The upper half of a fixed hand grip that reads a user's pulse. It sits on a steel bar, a tube 32 mm in diameter with a 1.5 mm wall, and covers the last 115 mm of it. From the bar's end, 7.5 mm holes run vertically through the bar at 29.5, 57.5 and 85.5 mm. Two stainless contact plates, 0.5 mm thick, 46 mm long and curved through 140° to an outside radius of 23 mm, are glued on top, centred over the outer two holes, and their wires must go into the bar. The lower half meets this one level with the bar's axis; a 2.9 mm tapping screw comes up through it at the middle hole and reaches 13 mm above the axis. Hands are sweaty and twist the grip. 40,000 a year.

The grip must not turn on the bar, must keep the two plates apart, and shouldn't show a screw on top. I mould it in ABS as a half shell of 23 mm radius with a 2.5 mm wall. Thicker end walls seat on the bar.

A 7 mm boss drops through the bar's middle hole to the axis, where it meets the lower half. The screw therefore pulls boss against boss, not shell against bar, and the boss in its hole stops the grip from turning or sliding. Its pilot hole is 2.4 mm wide and 20 mm deep, well past the screw's tip.

Each plate lies flush in a recess 0.5 mm deep, with 0.3 mm of play round its edge, and over 9 mm of plastic separates the two. Below each plate a hollow spout with a 4.1 mm bore reaches into the bar, so the wire never touches the edge of the steel hole. Everything drafts in one direction.

The model, in FreeCAD:

```python
"""Grip top. Half of a pulse grip; a screw draws the two together, boss to boss inside the bar. Two spouts lead the wires in.

x runs along the bar's axis to the bar's end at x = 170; z points up.
"""

import math
import FreeCAD as App
import Part
from FreeCAD import Vector


def tan(angle):
    return math.tan(math.radians(angle))


WALL = 2.5
BAR = (32, 1.5)
BAR_L = 170
GRIP_R, GRIP_X, PLATE_L, PLATE_T, PLATE_ARC = 23, (55, BAR_L), 46, 0.5, 140
GRIP_MID = sum(GRIP_X) / 2
PLATE_X = GRIP_MID - 28, GRIP_MID + 28

ORIGIN, X, Y, Z = Vector(0, 0, 0), Vector(1, 0, 0), Vector(0, 1, 0), Vector(0, 0, 1)


def pegs(places, z0, z1, d, draft=0.55):
    """Round bosses or cored holes, d across at z0 and narrowing toward z1."""
    h = abs(z1 - z0)
    return [
        Part.makeCone(d / 2, d / 2 - h * tan(draft), h, Vector(x, y, z0), Vector(0, 0, z1 - z0))
        for x, y in places
    ]


def make_arch(r, t, arc, half):
    """A strip pressed round the y axis, r to its outside."""
    section = Part.makePlane(t, 2 * half, Vector(r - t, -half, 0), Z)
    return section.revolve(ORIGIN, Y, arc).rotated(ORIGIN, Y, -90 - arc / 2)


def make_pulse_plate(room=0):
    return make_arch(GRIP_R + room, PLATE_T + room, PLATE_ARC + 5 * room, PLATE_L / 2 + room)


(x0, x1), r, seat, middle = GRIP_X, GRIP_R, BAR[0] / 2, [(GRIP_MID, 0)]
end = [(3, r - WALL), (2.6, seat), (0, seat), (0.5, r)]
points = [(x0 + x, y) for x, y in end] + [(x1 - x, y) for x, y in reversed(end)]
profile = Part.Face(Part.makePolygon([Vector(x, y, 0) for x, y in points + points[:1]]))
plates = [(x, 0) for x in PLATE_X]

shell = profile.revolve(ORIGIN, X, 180)
rims = [e for e in shell.Edges if isinstance(e.Curve, Part.Circle) and abs(e.Curve.Radius - r) < 1e-6]
result = shell.makeFillet(1.5, rims)
result = result.fuse(pegs(middle, r - 2, 0, 7))
result = result.cut(pegs(middle, 0, r - 3, 2.4, 0.25))
result = result.fuse(pegs(plates, r - 2, seat - 3, 7))

recess = make_pulse_plate(0.3).rotated(ORIGIN, Z, 90)
for x in PLATE_X:
    result = result.cut(recess.translated(Vector(x, 0, 0)))
result = result.cut(pegs(plates, seat - 3, r + 1, 4.1)).removeSplitter()

Part.show(result)
```
